A hand controller, 48 x 65 mm, rests beside a cart's upright pipe and is held by two flat magnets, 20 mm across and 30 N each, centred 75 mm from the pipe's axis and 20 mm to either side of its centre plane. A vertical steel strip, 25 mm high and 1.9 mm thick, lies with one face 1 mm from that plane, sticks out 103 mm from the axis and has M6 bolt holes at 58 and 88 mm, while another clamp leg beside it ends at 46 mm. Two of these parts on the strip, 200 a year, make the resting place, which has to survive a hand leaning on its edge with 100 N.

Magnets have to hold on it, so the part is steel: 1.9 mm S235, laser-cut, tumbled, bent once and thinly zinc-plated. Two identical angles stand back to back on one face of the strip, and together they make a shelf 68 mm wide for the 65 mm controller.

Each is 52 mm long and centred between the bolts, so it starts at 47 mm, just past the neighbouring clamp leg. The 34 mm shelf gives each magnet a full seat, since its far edge lies at most 31 mm from the angles' joint. The shelf's top is 20 mm above the strip's mid-height, which leaves 5.6 mm between its underside and the strip's upper edge.

Two 6.6 mm holes, 30 mm apart, match the strip's. The 100 N at the edge bends the shelf by 100 x 30/31 = 97 MPa, well inside the steel's 235 MPa. The free corners are rounded by 3 mm, as hands pass them all day. That alone would leave the laser-cut edges sharp, and a hand leans on those too, so they are rounded by 0.4 mm all round the outline, by tumbling the blank before it is bent and plated. The shelf's top stays flat out to 33.6 mm from the joint, still past the magnets' 31 mm.

The model, in build123d:

```python
"""Shelf angle. The origin lies midway between the bolts, 73 mm from the pipe's axis, at the strip's mid-height and on the face where the two angles meet; x runs along the strip and z up."""

from build123d import *

SHEET, BEND_R = 1.9, 2
EDGE_BREAK = 0.4  # on the cut edges that a hand meets, tumbled before bending
CLEAR = {3: 3.4, 4: 4.5, 5: 5.5, 6: 6.6, 8: 9, 10: 11}  # clearance holes
BAND_W = 25
SHELF_BAND_Z = 800
TONGUE_BOLTS = (58, 88)
SHELF_W = 52
SHELF_REACH = 34
SHELF_Z = 820
X, Y, Z = Vector(1, 0, 0), Vector(0, 1, 0), Vector(0, 0, 1)
BOTH = (1, -1)


def at(origin, z=Z, x=None):
    """A place whose z axis points along z."""
    return Location(Plane(origin, x_dir=x or (Y if abs(z.X) > 0.9 else X), z_dir=z))


def outline(points, plane=Plane.XZ):
    """A closed outline; a corner (u, v, radius) is rounded."""
    with BuildSketch() as flat:
        with BuildLine():
            Polyline(*[p[:2] for p in points], close=True)
        make_face()
        for u, v, radius in (p for p in points if len(p) == 3):
            fillet(flat.vertices().sort_by_distance((u, v, 0))[0], radius)
    return plane * flat.sketch


def bent(line, plane, t=SHEET, radii=BEND_R):
    """The section of a bent sheet whose middle runs along line."""
    line = [Vector(*p) for p in line]
    ways = [(b - a).normalized() for a, b in zip(line, line[1:])]
    radii = radii if isinstance(radii, tuple) else (radii,) * len(line)
    sides = []
    for side in BOTH:
        normals = [Z.cross(way) * side for way in ways]
        points = [tuple(line[0] + normals[0] * t / 2)[:2]]
        for k, (a, b) in enumerate(zip(normals, normals[1:])):
            corner = line[k + 1] + (a + b) * (t / 2 / (1 + a.dot(b)))
            points.append((corner.X, corner.Y, radii[k] + t * (a.dot(ways[k + 1]) < 0)))
        sides.append([*points, tuple(line[-1] + normals[-1] * t / 2)[:2]])
    return outline(sides[0] + sides[1][::-1], plane)


top = SHELF_Z - SHELF_BAND_Z - SHEET / 2
with BuildPart() as angle:
    extrude(bent([(SHEET / 2, -BAND_W / 2), (SHEET / 2, top), (SHELF_REACH, top)], Plane.YZ), SHELF_W / 2, both=True)
    fillet(angle.edges().filter_by(Axis.Z).group_by(Axis.Y)[-1] + angle.edges().filter_by(Axis.Y).group_by(Axis.Z)[0], 3)
    fillet(angle.edges().filter_by(Axis.X).group_by(Axis.Y)[-1], EDGE_BREAK)  # from the shelf's edge it runs on round the whole outline
    with Locations(*[at((s * (TONGUE_BOLTS[1] - TONGUE_BOLTS[0]) / 2, 0, 0), Y) for s in BOTH]):
        Hole(CLEAR[6] / 2)

result = angle.part
```
